This shaft carries a drive wheel and takes its torque from a gearmotor. Two per robot, 80 a year, indoors, 115 rpm.

Positions in mm along the axis, outward from the chassis wall:
- Gearmotor shaft ends at −5.5. A sleeve coupling with a 14 bore and a 5 mm keyway covers −19.75 to 9.75.
- Two 6003 bearings, 17 bore, at 13 to 23 and 37 to 47, with a spacer between their inner rings. The housing's bore is 31 between 10 and 13.
- A second spacer, 47 to 53.
- Wheel hub, 17 bore with a 5 mm keyway, 53 to 73; tread centre at 42.
- An end washer, held by an M6 screw that reaches 14.2 past the hub's face, clamps hub, spacers and inner rings together.

Peak torque is 12 N m, and the wheel carries about 180 N. Keys are 5 × 5, DIN 6885.

The clamped stack needs one fixed shoulder, and that sets the shape: a 21 mm collar from 10 to 13, against the inner bearing and well inside the 31 mm bore.

C45 is turned, keywayed and then ground on its seats. The journal is 17.01 mm (k6), so the inner rings sit tight. Stub and hub seat are 0.02 mm under size, so coupling and wheel slide on. The shaft ends at 72.5, half a millimetre inside the hub, so the washer presses on the hub and not on the shaft. The M6 thread is 16 mm deep.

The stub is the thinnest place. Even on the 11 mm left under its keyway, 12 N m gives 46 MPa in shear. Its 12 mm key bears with 12,000 / 7 / (7 × 2) = 122 MPa; the wheel's is 16 mm long. The tread's centre lies over the outer bearing, so the wheel's weight hardly bends the shaft.

CAD program (build123d, mm):

```python
"""Wheel shaft."""

from build123d import *

UP = (0, 0, 1)
BEHIND = (0, 1, 0)
HANGS = (Align.CENTER, Align.CENTER, Align.MAX)
PITCH = {2: 0.4, 2.5: 0.45, 3: 0.5, 4: 0.7, 5: 0.8, 6: 1, 8: 1.25, 12: 0.75, 16: 1, 19: 1}  # M12, M16 and M19 are fine threads


def seat(point, normal, across=None):
    """The place at point whose z is normal, and whose x lies toward across."""
    z = Vector(normal).normalized()
    x = Vector(across or ((1, 0, 0) if abs(z.X) < 0.9 else BEHIND))
    return Plane(origin=point, x_dir=x - z * z.dot(x), z_dir=z).location


BEARING_BORE = 17
BEARING_W = 10
BEARING_AT = (13, 37)
HUB_AT = BEARING_AT[1] + BEARING_W
HUB_END = 73
STUB_D, STUB_END, COLLAR_D, COLLAR_AT = 14, -5, 21, 10
JOURNAL_D = BEARING_BORE + 0.01
SHAFT_END = HUB_END - 0.5
SHAFT_THREAD = 16
KEY_W = 5
KEY_SUNK = 3
KEYS = [(STUB_D, 2.5, 12), (BEARING_BORE, 63, 16)]  # shaft diameter, middle, length


def outline(points, radius=0):
    """A polygon, its corners rounded by radius: one for all, or one for each."""
    area = sum(a[0] * b[1] - a[1] * b[0] for a, b in zip(points, points[1:] + points[:1]))
    with BuildSketch() as sketch:
        Polygon(*(points if area > 0 else points[::-1]), align=None)
        for point, r in zip(points, radius if isinstance(radius, list) else [radius] * len(points)):
            if r:
                fillet(sketch.vertices().sort_by_distance((*point, 0))[0], r)
    return sketch.sketch


def turned(profile):
    """Adds what the profile (diameter, z) gives when it turns about z."""
    revolve(Plane.XZ * outline([(d / 2, z) for d, z in profile]), Axis.Z)


def drill(places, diameter, depth):
    """Holes down from places."""
    with Locations(*places):
        Cylinder(diameter / 2, depth, align=HANGS, mode=Mode.SUBTRACT)


def tap(places, size, depth):
    """Blind threads down from places; the core hole goes three pitches deeper."""
    drill(places, size, depth)
    drill(places, round(size - PITCH[size], 1), depth + 3 * PITCH[size])


def wheel_shaft_profile():
    stub, journal, hub, end = STUB_D - 0.02, JOURNAL_D, BEARING_BORE - 0.02, SHAFT_END  # stub and hub seat f7
    return [(0, STUB_END), (stub - 1, STUB_END), (stub, STUB_END + 0.5), (stub, COLLAR_AT), (COLLAR_D, COLLAR_AT), (COLLAR_D, BEARING_AT[0]), (journal, BEARING_AT[0]),
            (journal, HUB_AT), (hub, HUB_AT + 0.5), (hub, end - 0.5), (hub - 1, end), (0, end)]


def key_place(diameter, middle):
    """The floor of a shaft's keyway."""
    return seat((diameter / 2 - KEY_SUNK, 0, middle), (1, 0, 0), UP)


with BuildPart() as shaft:
    turned(wheel_shaft_profile())
    for diameter, middle, length in KEYS:
        with BuildSketch(key_place(diameter, middle)):
            SlotOverall(length, KEY_W)
        extrude(amount=KEY_W, mode=Mode.SUBTRACT)
    tap([Pos(0, 0, SHAFT_END)], 6, SHAFT_THREAD)

result = shaft.part
```
